The lower front member of a welded machine cabinet joins two corner posts and carries the doors' lower pivots. 300 a year.

Positions are from the member's middle, the posts' front face and their lower ends.
- The posts are 40 mm square and stand 580 mm apart.
- The doors' pivot bushes rest on the top face, 40 mm up. Their M4 screws enter from above at 275 mm left and right, 11 mm behind the front. Each door weighs about 1.5 kg.
- A thin steel floor is welded to the rear face, its underside 8 mm up.
- Caster plates are welded under both ends. One caster's wheel may push up with 530 N on uneven ground, as near as 164 mm to the middle.
- The inside can't be reached once the frame is welded.
- Indoor use, in view.

The member has to fill 580 mm between the posts, stand 40 mm high and offer two threads that need no access from within. Square S235 tube, 40 x 40 x 2 mm, matches the posts, so the welds meet flush faces. It is sawn to 580 mm.

Taking the caster's 530 N at 126 mm from the post gives 67 N m. With a section modulus of 3.5 cm³ that is about 19 MPa, so a thicker wall isn't needed.

A 2 mm wall holds fewer than three turns of M4. Two 6.1 mm holes in the top wall therefore take blind rivet nuts, set from outside. They are drilled in a jig, at 275 mm each side and 9 mm ahead of the tube's centre line. The tube is powder coated with the welded frame.

The model, in build123d:

```python
"""Sill. Its origin is the tube's middle, 20 mm behind the posts' front face and 20 mm above their lower ends."""

from itertools import product as combinations
from build123d import *

RIGHT = (1, 0, 0)
BACK = (0, 1, 0)
UP = (0, 0, 1)
DOWN = (0, 0, -1)


def both(size, about=0):
    return about - size, about + size


def grid(xs, ys, zs):
    """Every point of the given rows; a single number is a row of one."""
    return list(combinations(*(row if hasattr(row, "__iter__") else [row] for row in (xs, ys, zs))))


def facing(point, way):
    """A place whose z runs along way, and whose x stays the product's x where it can."""
    return Plane(point, x_dir=BACK if abs(way[0]) == 1 else RIGHT if way[0] == 0 else UP, z_dir=way).location


RIVET_NUT = 6.1
WIDTH = 660
TUBE, TUBE_RADIUS = 40, 4
TUBE_WALL = 2
FRONT_Y = TUBE / 2
CROSS_LENGTH = WIDTH - 2 * TUBE
DOOR_GAP, DOOR_SIDE_GAP = 3, 4
PIVOT_IN = 11
DOOR_WIDTH = CROSS_LENGTH / 2 - DOOR_SIDE_GAP - DOOR_GAP / 2
DOOR_X = (DOOR_GAP + DOOR_WIDTH) / 2
PIVOT_X = DOOR_X + DOOR_WIDTH / 2 - PIVOT_IN


def bosses(diameter, length, points=((0, 0, 0),), way=UP, mode=Mode.ADD):
    with Locations(*(facing(p, way) for p in points)):
        Cylinder(diameter / 2, length, align=(Align.CENTER, Align.CENTER, Align.MIN), mode=mode)


def holes(diameter, depth, points=((0, 0, 0),), way=DOWN):
    bosses(diameter, depth, points, way, Mode.SUBTRACT)


def pads(size, radius, length, points=((0, 0, 0),), way=UP, mode=Mode.ADD):
    """Prisms on a rectangle with round corners, or on a slot if the radius is half its width."""
    with BuildSketch(mode=Mode.PRIVATE) as outline:
        if 2 * radius >= min(size):
            SlotOverall(max(size), min(size), rotation=90 * (size[1] > size[0]))
        elif radius:
            RectangleRounded(*size, radius)
        else:
            Rectangle(*size)
    with Locations(*(facing(p, way) for p in points)):
        add(Solid.extrude(outline.face(), (0, 0, length)), mode=mode)


def pockets(size, radius, depth, points=((0, 0, 0),), way=DOWN):
    pads(size, radius, depth, points, way, Mode.SUBTRACT)


def frame_tube(length):
    """Square tube along x."""
    pads((TUBE, TUBE), TUBE_RADIUS, length, [(-length / 2, 0, 0)], RIGHT)
    pockets((TUBE - 2 * TUBE_WALL,) * 2, TUBE_RADIUS - TUBE_WALL, length, [(-length / 2, 0, 0)], RIGHT)


with BuildPart() as sill:
    frame_tube(CROSS_LENGTH)
    holes(RIVET_NUT, TUBE_WALL, grid(both(PIVOT_X), PIVOT_IN - FRONT_Y, TUBE / 2))

result = sill.part
```
